- Where: inside a pressure cooker's lid, at its centre, among steam and food at up to about 120 °C.
- What for: it holds a stud in the lid and lets no steam out along the stud's thread.
- Datum: the lid's underside, flat over a 30 mm circle; distances run downwards.
- Stud: M12 × 1.75, thread starting at 1.5 mm and ending at 17 mm, with a 1.2 mm chamfer at its tip.
- Seal: a flat silicone ring, 22 mm outside, 15 mm inside and 2 mm thick, to be squeezed to 1.6 mm and no further.
- Load: the lid hangs on it when lifted, under 40 N. Steam pushes the lid away from it.
- Tightened once, with a spanner.
- One to a cooker, 20,000 a year.

An open nut would need a second seal on the thread. A closed one shuts the thread in, so the flat ring is the only seal.

The nut is stainless 304, cold headed: a cup extruded backwards is a natural shape for that process, and only the thread is cut. The hexagon is 19 mm across flats and the whole nut 28 mm long.

A 28 mm flange has a recess 23.5 mm wide and 1.6 mm deep. Its rim lands metal to metal on the flat of the lid, so the spanner can't crush the seal, and the ring has room to spread.

The thread runs from 3 to 20 mm. The stud reaches 17 mm, so it never bottoms, and about 13 mm of thread engages, far more than 40 N needs. Below 3 mm the bore opens to 13 mm and clears the start of the stud's thread. About 3 mm of metal closes the end.

The part in OpenSCAD (millimetres):

```openscad
/*
Cap nut. A closed flange nut: no steam passes along its thread, and its rim clamps the lid round the seal.

Drawn upside down: z = 0 is the lid's underside, and +z points down into the cooker.
*/

$fn = 96;
eps = 0.01;

TAIL_D = 12;
SEAL_SET = 1.6;

CAP_NUT_AF = 19;
CAP_NUT_L = 28;
CAP_NUT_D = 28;
CAP_NUT_FLANGE = 6;
RECESS_D = 23.5;

RUNOUT_D = 13;
RUNOUT_Z = 3;
CAP_NUT_DRILL = 10.2;
CAP_NUT_THREAD = 20;
CAP_NUT_BORE = 23;
DRILL_POINT = 140;

// Height of a drill's point.
function point_h(d) = d / 2 / tan(DRILL_POINT / 2);

// From the end of the bore: the room for the thread's run-out, the seal's recess, the flange, and the hexagon's corners.
module cap_nut_outline() {
    bore = CAP_NUT_DRILL / 2;
    flange = CAP_NUT_D / 2;
    corner = CAP_NUT_AF / sqrt(3);
    polygon([
        [0, CAP_NUT_BORE + point_h(CAP_NUT_DRILL)],
        [bore, CAP_NUT_BORE],
        [bore, RUNOUT_Z],
        [RUNOUT_D / 2, RUNOUT_Z],
        [RUNOUT_D / 2, SEAL_SET],
        [RECESS_D / 2, SEAL_SET],
        [RECESS_D / 2, 0],
        [flange, 0],
        [flange, CAP_NUT_FLANGE - 1],
        [flange - 1, CAP_NUT_FLANGE],
        [corner + 0.1, CAP_NUT_FLANGE],
        [corner + 0.1, CAP_NUT_L - 1],
        [CAP_NUT_AF / 2 - 0.3, CAP_NUT_L],
        [0, CAP_NUT_L]
    ]);
}

module turned() {
    rotate_extrude() cap_nut_outline();
}

module nut() {
    difference() {
        intersection() {
            // The turned outline trims the ends and the flange's rim.
            union() {
                translate([0, 0, -eps])
                    cylinder(d = 2 * CAP_NUT_AF / sqrt(3), h = CAP_NUT_L + 2 * eps, $fn = 6);
                translate([0, 0, -eps])
                    cylinder(d = CAP_NUT_D + 1, h = CAP_NUT_FLANGE + eps);
            }
            turned();
        }
        translate([0, 0, -eps])
            cylinder(d = TAIL_D, h = CAP_NUT_THREAD + eps);
    }
}

nut();
```
